- Closes one end of a cart's battery room, so that gas from the cells can't reach the fuses and isolator beside it.
- Datum: y from the rear face of the battery wall, z from the floor; all in mm.
- The battery wall is 3 mm sheet. Its top edge, at z 548, carries a push-on foam seal 8 high that must run on over the bulkhead. The cover's underside is at z 554.
- Two bearers cross below: seats at z 58, with upright legs up to z 130. The legs' facing sides are at y 5 and y 303; the rear leg is 8 thick.
- The rear skirt's inner face is at y 351. The skirt is screwed on, and comes off.
- The cells' tops are at z 432. Their gas rises and leaves by holes in the header's upright leg; fresh air comes in from below, where the room is open to the floor.
- A header angle crosses at the rear: flat leg from y 304, z 454 to 460; upright leg's inner face at y 348, up to the cover.
- One 11 mm battery lead passes at y 61, z 459, in an M25 gland.
- Load: only the seal's pressure.
- 30 a year.

This is a partition with almost no load, so its outline is the work. Laser-cut 3 mm S235 matches the wall, and the same edge seal fits both. With the top edge at z 548, the cover presses the 8 mm seal to 6 mm, a quarter.

The lower part drops between the bearers' upright legs and stands on their seats at z 58, with 1 mm to spare at each leg. Above the legs the sheet widens to y 345, 6 mm short of the skirt. A notch 8 mm high passes the header's 6 mm flat leg with 1 mm above and below. The welds to wall, bearers and header close these gaps where they run. Behind the rear leg 40 mm stays open below z 130; that is 302 mm under the cells' tops, where air comes in and gas rises away.

No weld can close the gap at the skirt, which comes off. Even 1 mm there would stand open from z 130 to 453, past the cells' tops, and let gas through to the fuses. So that edge stops at y 345 and carries 324 mm of the same edge seal, from z 130 up to the header's flat leg; the skirt presses it to 6 mm. Above the notch the space between wall and header is 348 mm; the sheet ends at y 347 there, to go in without fitting. The welds to the header stop 10 mm short of both sealed edges, to leave room for the seal's clip, and the seal butts on the header there.

The 25.5 mm hole takes the gland, so the lead doesn't open a way for gas.

The part in FreeCAD (millimetres):

```python
"""Switch bulkhead, drawn flat: x runs along the cart from its middle (the brief's y plus 1534), y is height above the floor (the brief's z)."""

import FreeCAD as App
import Part
from FreeCAD import Vector

LENGTH = 3800
HEIGHT = 560
CLEARANCE = 50
LIP = 12
COVER_T = 6
SKIRT_T = 3
END_Y = LENGTH / 2 - LIP
TOP_Z = HEIGHT - COVER_T
HEADER_H, HEADER_W, HEADER_T = 100, 50, 6
HEADER_Z, HEADER_TOE, HEADER_BACK = TOP_Z - HEADER_H, END_Y - HEADER_W, END_Y - HEADER_T
POST_W = 40
SEAM = 1
CELL_W = 93
CELL_H = 370
POLE_H = 20
LINK_H = 14
TRAY_Y = 1688
TRAY_T = 4
BEARER_W, BEARER_T, BEARER_Y = 80, 8, END_Y - SKIRT_T - POST_W - TRAY_Y  # from the tray's middle to each bearer's outer face; the rear one is 40 in front of the rear skirt
TRAY_Z = CLEARANCE + BEARER_T
CELL_Z = TRAY_Z + TRAY_T
CELL_TOP = CELL_Z + CELL_H
LUG_Z = CELL_TOP + POLE_H + LINK_H / 2
FRONT_ROW = TRAY_Y - CELL_W
PARTITION_Y = TRAY_Y - BEARER_Y
PARTITION_T = 3
PARTITION_SILL = CLEARANCE + BEARER_W
SEAL_GAP = 6  # the edge seal under the cover and at the rear skirt, pressed from 8
PARTITION_TOP = TOP_Z - SEAL_GAP
POWER_HOLE = 25.5
PLUS_GLAND = (1, FRONT_ROW, LUG_Z)


def plate(outline, t, holes=()):
    """A flat piece from its corners and its holes: (diameter, places)."""
    points = [Vector(x, y, 0) for x, y in outline]
    piece = Part.Face(Part.makePolygon(points + points[:1])).extrude(Vector(0, 0, t))
    for d, places in holes:
        for x, y in places:
            piece = piece.cut(Part.makeCylinder(d / 2, t + 2, Vector(x, y, -1)))
    return piece


d = POWER_HOLE
gland = PLUS_GLAND

front, back, reach, toe = PARTITION_Y + PARTITION_T, END_Y - SKIRT_T - SEAL_GAP, BEARER_Y - BEARER_T - SEAM, HEADER_TOE - SEAM
under, over, end = HEADER_Z - SEAM, HEADER_Z + HEADER_T + SEAM, HEADER_BACK - SEAM

result = plate([(front, PARTITION_SILL), (TRAY_Y - reach, PARTITION_SILL), (TRAY_Y - reach, TRAY_Z), (TRAY_Y + reach, TRAY_Z), (TRAY_Y + reach, PARTITION_SILL),
              (back, PARTITION_SILL), (back, under), (toe, under), (toe, over), (end, over), (end, PARTITION_TOP), (front, PARTITION_TOP)],
             PARTITION_T, [(d, [gland[1:]])])
Part.show(result)
```
